A steering cylinder on a heavy vehicle pushes one wheel knuckle. This part anchors the cylinder's other end to the axle.

- The axle offers the flat face of an upright 25 mm steel plate.
- The cylinder's pin is upright, 35 mm across, 115 mm out from that face. It turns in a supplied bush, 39 mm outside and 30 mm long.
- The cylinder lies parallel to the face. Its clevis is 31 mm wide inside, and the throat ends 50 mm from the pin's axis.
- It pushes with up to 75 kN and swings about 5° as the wheels steer.
- It works outdoors, in dirt and water.
- 30 are needed a year.

The force runs along the axle plate, so the lug bends in its own plane like a short bracket. I cut it from 30 mm S355 plate and weld it on. That thickness holds the full length of the bush and leaves 0.5 mm on each side in the clevis. Rolled plate can come over 1 mm too thick, which would jam there, so a thicker one is milled down to 30 mm before welding.

The root is 115 mm long. There the bending stress is 75,000 × 115 / (30 × 115² / 6) = 130 MPa, well under the yield of 355. That counts the whole section, so the root is bevelled from both faces, which isn't drawn, and welded right through.

The root isn't central. It reaches 45 mm from the pin's line on the cylinder's side, to stay inside the 50 mm throat, and 70 mm on the free side. The eye has a radius of 40 mm for the same reason, which leaves 20.5 mm of steel round the bush.

Plasma cutting gives the outline. The 39 mm seat is reamed after welding, so that heat can't distort it.

The part in FreeCAD (millimetres):

```python
"""Steering lug. y runs from the axle's middle: the plate's face is at 110 and the pin at 225. The cylinder lies toward +x."""

import math
import FreeCAD as App
import Part
from FreeCAD import Vector

WRAPPED = (35, 39, 30)  # ISO 3547 bush: bore, seat, length
EAR_T = 30
STEER_ARM = (-30, 225)
WEB_Y = 110

LOBE_R = 40
pin = Vector(0, STEER_ARM[1], 0)
left = Vector(-70, WEB_Y, 0)
right = Vector(45, WEB_Y, 0)


def tangent_point(corner, side):
    """Where the line from a corner touches the lobe; side is 1 for the right flank and -1 for the left."""
    d = corner - pin
    angle = math.atan2(d.y, d.x) + side * math.acos(LOBE_R / d.Length)
    return pin + Vector(math.cos(angle), math.sin(angle), 0) * LOBE_R


right_tangent = tangent_point(right, 1)
left_tangent = tangent_point(left, -1)
outline = Part.Wire([
    Part.LineSegment(left, right).toShape(),
    Part.LineSegment(right, right_tangent).toShape(),
    Part.Arc(right_tangent, pin + Vector(0, LOBE_R, 0), left_tangent).toShape(),
    Part.LineSegment(left_tangent, left).toShape(),
])
lug = Part.Face(outline).extrude(Vector(0, 0, EAR_T))
lug = lug.cut(Part.makeCylinder(WRAPPED[1] / 2, EAR_T + 2, pin - Vector(0, 0, 1)))

result = lug
Part.show(result)
```
